The core of a ten-pole permanent-magnet rotor is stacked from these sheets, 60 mm long in all. Sizes are from the shaft axis.

- Magnets: flat-backed, 17 mm wide, 4 mm thick at the crown, 30 mm long, glued on in two rows of ten; the crowns must lie at radius 35 mm
- The second row must sit 3° round from the first, to cut cogging
- Shaft: seat 30.06 js6, with one straight slot 4 mm wide whose floor is 13.5 mm from the axis
- Torque: 21.48 N m peak, both ways, passed to the shaft without slip
- Speed: up to 3000 rpm
- The same sheet should serve both rows
- Yearly need: 2.4 million

With millions of sheets a year, a progressive die in 0.5 mm M400-50A is the natural choice; 120 sheets make the length.

Ten flats, 62 mm across, put the crowns of the 4 mm magnets at 35 mm. Ridges 1 mm high between the flats leave 17.5 mm for each 17 mm magnet, so they set its place while the glue cures.

The 30 mm bore, held to ±0.035, is 0.017 to 0.103 mm tight on the shaft. A tab 3.9 mm wide and 1.3 mm high enters the shaft's slot and backs up that press fit.

The tab stands 1.5° off the middle between two poles. Sheets turned over for the second half of the stack put their poles 1.5° the other way, which gives the 3° with one die. Five 7 mm holes lie on a 45 mm circle.

CAD program (FreeCAD, mm):

```python
"""Rotor lamination."""

import math
import FreeCAD as App
import Part
from FreeCAD import Vector


def polar(radius, angle):
    return radius * math.cos(math.radians(angle)), radius * math.sin(math.radians(angle))


def turned(point, angle):
    c, s = polar(1, angle)
    return point[0] * c - point[1] * s, point[0] * s + point[1] * c


SHEET_T = 0.5
POLES = 10
CORE_AF = 62
CORE_BORE = 30
RIDGE_H, MAGNET_PLAY, CORE_HOLES, CORE_HOLE_D, CORE_HOLE_PCD = 1, 0.25, 5, 7, 45
MAGNET_W = 17
SKEW = 3  # between the two rows of magnets: half a cogging period
TAB_W, TAB_H, TAB_ANGLE = 3.9, 1.3, 90 + SKEW / 2  # off the middle between two poles, so that the second half of the sheets, turned over, gives the skew


def rounded_outline(corners):
    """A face through (x, y, radius) corners."""
    points = [Vector(x, y, 0) for x, y, _ in corners]
    arcs = []
    for i, (x, y, radius) in enumerate(corners):
        p = points[i]
        u = (points[i - 1] - p).normalize()
        v = (points[(i + 1) % len(points)] - p).normalize()
        half = u.getAngle(v) / 2
        setback = radius / math.tan(half)
        middle = p + (u + v).normalize() * (radius / math.sin(half) - radius)
        arcs.append((p + u * setback, middle, p + v * setback))
    edges = []
    for i, arc in enumerate(arcs):
        edges.append(Part.LineSegment(arcs[i - 1][2], arc[0]).toShape())
        edges.append(Part.Arc(*arc).toShape())
    return Part.Face(Part.Wire(edges))


def rotor_corners():
    """Ten flats for the magnets, with a ridge between each two that sets their places."""
    flat, side = CORE_AF / 2, MAGNET_W / 2 + MAGNET_PLAY
    pole = [(flat + RIDGE_H, -side), (flat, -side), (flat, side), (flat + RIDGE_H, side)]
    return [(*turned(p, k * 360 / POLES), 0.25) for k in range(POLES) for p in pole]


def tab_corners():
    """The tab, centred on the edge of the bore."""
    inner, outer, side = CORE_BORE / 2 - TAB_H, CORE_BORE / 2 + TAB_H, TAB_W / 2
    tab = [(inner, -side), (outer, -side), (outer, side), (inner, side)]
    return [(*turned(p, TAB_ANGLE), 0.25) for p in tab]


CORE_HOLE_PLACES = [polar(CORE_HOLE_PCD / 2, 270 + k * 360 / CORE_HOLES) for k in range(CORE_HOLES)]

thickness = Vector(0, 0, SHEET_T)
lamination = rounded_outline(rotor_corners()).extrude(thickness)
lamination = lamination.cut(Part.makeCylinder(CORE_BORE / 2, SHEET_T))
lamination = lamination.fuse(rounded_outline(tab_corners()).extrude(thickness))
lamination = lamination.cut([Part.makeCylinder(CORE_HOLE_D / 2, SHEET_T, Vector(x, y, 0)) for x, y in CORE_HOLE_PLACES])

result = lamination.removeSplitter()
Part.show(result)
```
